A robot's upper arm is driven on one side of the shoulder and only guided on the other. This part is the guided side.

Datum: the shoulder's axis, x along the arm.

- It holds a ball bearing of 13 mm outside diameter, 5 mm wide, with a 15 x 1.1 mm flange that lies outside.
- An angle sensor covers the bearing. Its two ears take M3 screws at x = ±12.
- The rest of the arm begins at four M3 threaded posts at x = 80 and 94, y = ±14. They stand 8 mm off a parallel plate.
- A sideways push on the hand loads the bearing with 230 N along the arm.
- After dismantling, the bearing must come back to its place on that plate within 0.1 mm.
- Dry rooms. One per robot, 5 robots a year.

230 N in the plane of a plate is little: across the bearing's hole a 40 mm wide, 3 mm thick strip has 81 mm² left, so the stress is 3 MPa. Laser-cut 5052 of that size, 122 mm long, is enough. The laser leaves the bearing's hole rough, so it is then reamed to 13.04 mm, which leaves a film for retaining compound. The flange stops the bearing from outside.

Coming back to place is the harder demand. Four screws in 3.4 mm holes would let the bearing wander. Two 3 mm dowels at x = 87, y = ±14 locate the plate instead. With 0.02 mm of play over 28 mm, the bearing, 87 mm away, strays by 0.06 mm to either side. Between two fittings that can make 0.12 mm, which is too much, so the plate is turned the same way against its dowels each time before the screws are tightened. The two plates are clamped together and reamed through at 2.98 mm, because holes from two jigs would not match that closely. That size grips the dowels in the parallel plate; in this one the holes are then opened to 3.02 mm.

The sensor's two holes are tapped M3, so nothing stands out inside.

CAD program (CadQuery, mm):

```python
"""Tall upper far cheek."""

import cadquery as cq

SHEET = 3  # decks, brackets, link plates and clear panels
CLEAR = {3: 3.4, 4: 4.5, 5: 5.5}  # clearance holes, by thread
DOWEL_FREE = 3.02
BOND = 0.04  # play of a bearing's seat, for retaining compound
LEAD_IN = 0.3  # chamfer at the mouth of a bore or seat, and on a shaft's end
IDLER_D = 13
POT_SCREW = 12
POT_SCREWS = [(s * POT_SCREW, 0) for s in (-1, 1)]

cheek_w, heel, cheek_end = 40, 21, 101
splice_x, splice_y = (80, 94), 14
corner = 1.5

splice = [(x, s * splice_y) for x in splice_x for s in (-1, 1)]
# They locate the far cheek, which carries the joint's sensor, on the far plate.
splice_dowels = [(sum(splice_x) / 2, s * splice_y) for s in (-1, 1)]

IDLER_SEAT = IDLER_D + BOND

# A flat plate on z = 0
plate = (
    cq.Workplane("XY")
    .box(heel + cheek_end, cheek_w, SHEET, centered=(False, True, False))
    .translate((-heel, 0, 0))
    .edges("|Z")
    .fillet(corner)
)

result = (
    plate
    .faces("<Z")
    .workplane(origin=(0, 0, 0))
    .cskHole(IDLER_SEAT, IDLER_SEAT + 2 * LEAD_IN, 90)
    .faces(">Z")
    .workplane(origin=(0, 0, SHEET))
    .tag("top")
    .pushPoints(POT_SCREWS)
    .hole(3)
    .workplaneFromTagged("top")
    .pushPoints(splice)
    .hole(CLEAR[3])
    .workplaneFromTagged("top")
    .pushPoints(splice_dowels)
    .cskHole(DOWEL_FREE, DOWEL_FREE + 2 * LEAD_IN, 90)
)
```
